Background: the cap closes the front of a microscope objective, clamps its outer sleeve, and lets a sprung nose move through it. All positions are forward of the sleeve's front face.

Requirements:
- Screw onto a 20 x 0.5 thread on the body, full from 0.8 to 4.0. A plain 19.2 mm end continues to 5.9.
- Bear on the sleeve, 24 mm outside and 21.7 mm inside. The joint should not show as a step.
- Clear a 17.5 mm ring reaching 6.4 and a 15 mm barrel neck reaching 7.6.
- Pass the nose: 11.9 mm across up to 10.5, tip at 11.6. It retracts 2 mm, and the tip must never sink below the cap.
- Tightened by hand, 0.5 N m.
- Visible; wiped with alcohol, splashed with immersion oil.
- Quantity: 20,000 a year.

Length comes first. Pushed fully in, the tip stands at 9.6 mm, so a 9.4 mm cap keeps it 0.2 mm proud. The mouth is 12.8 mm, which leaves 0.45 mm all round the nose.

The cap is turned from brass C360 bar, polished and chromed for cleaning. Outside, it runs at 24 mm for 5.4 mm, then cones down to 15.6 mm with a 0.4 mm blend at the rim. The cavity is cut from the rear: thread, relief, then a taper that follows the outer cone. This leaves about 1 mm of wall on the slope and 1.2 mm at the front. The taper's end, at 8.2 mm, stays 0.6 mm ahead of the barrel neck.

A groove 1.2 mm wide and 0.4 mm deep is turned at the rear edge. The joint with the sleeve lies in its corner, so a small mismatch in diameter does not show.

The model, in build123d:

```python
"""Front cap."""

import math
from build123d import *

BARREL_D = 24
FINE = 0.5
RELIEF_W, RELIEF_OVER = 1, 0.2  # thread reliefs: width, and diameter over a female thread
CAP_THREAD = 20
GROOVE_W = 1.2
SEAM_GROOVE_D = 23.2
CAP_L, CONE_H, CONE_D, CAP_MOUTH, CAP_BLEND = 9.4, 4, 15.6, 12.8, 0.4
CAP_THREAD_DEPTH, CAP_WALL, CAP_CEILING_D = 4.2, 1.2, 15
ON_BASE = (Align.CENTER, Align.CENTER, Align.MIN)


def half_section(*corners):
    """The sketch of a turned shape, from the axis out through its (diameter, height) corners and back."""
    with BuildSketch(Plane.XZ) as half:
        Polygon((0, corners[0][1]), *[(d / 2, z) for d, z in corners], (0, corners[-1][1]), align=None)
    return half.sketch


def bore(d, start, end):
    with Locations((0, 0, start)):
        Cylinder(d / 2, end - start, align=ON_BASE, mode=Mode.SUBTRACT)


def groove(d, start, width):
    with BuildSketch(Plane.XY.offset(start)) as ring:
        Circle(BARREL_D)
        Circle(d / 2, mode=Mode.SUBTRACT)
    extrude(ring.sketch, width, mode=Mode.SUBTRACT)


def female_thread(d, depth):
    """A fine thread in the rear face, and its relief."""
    bore(d, 0, depth)
    bore(d + RELIEF_OVER, depth, depth + RELIEF_W)


def rims(piece, *corners):
    """The round edges at these (diameter, height) corners."""
    return [edge for edge in piece.edges().filter_by(GeomType.CIRCLE)
            if any(math.dist((2 * edge.radius, edge.arc_center.Z), corner) < 1e-3 for corner in corners)]


with BuildPart() as cap:
    revolve(half_section((BARREL_D, 0), (BARREL_D, CAP_L - CONE_H), (CONE_D, CAP_L)), Axis.Z)
    fillet(rims(cap, (CONE_D, CAP_L)), CAP_BLEND)
    groove(SEAM_GROOVE_D, 0, GROOVE_W)
    female_thread(CAP_THREAD, CAP_THREAD_DEPTH)
    revolve(half_section((CAP_THREAD - FINE, CAP_THREAD_DEPTH), (CAP_THREAD - FINE, CAP_THREAD_DEPTH + 2 * RELIEF_W),
                         (CAP_CEILING_D, CAP_L - CAP_WALL)), Axis.Z, mode=Mode.SUBTRACT)
    bore(CAP_MOUTH, 0, CAP_L)

result = cap.part
```
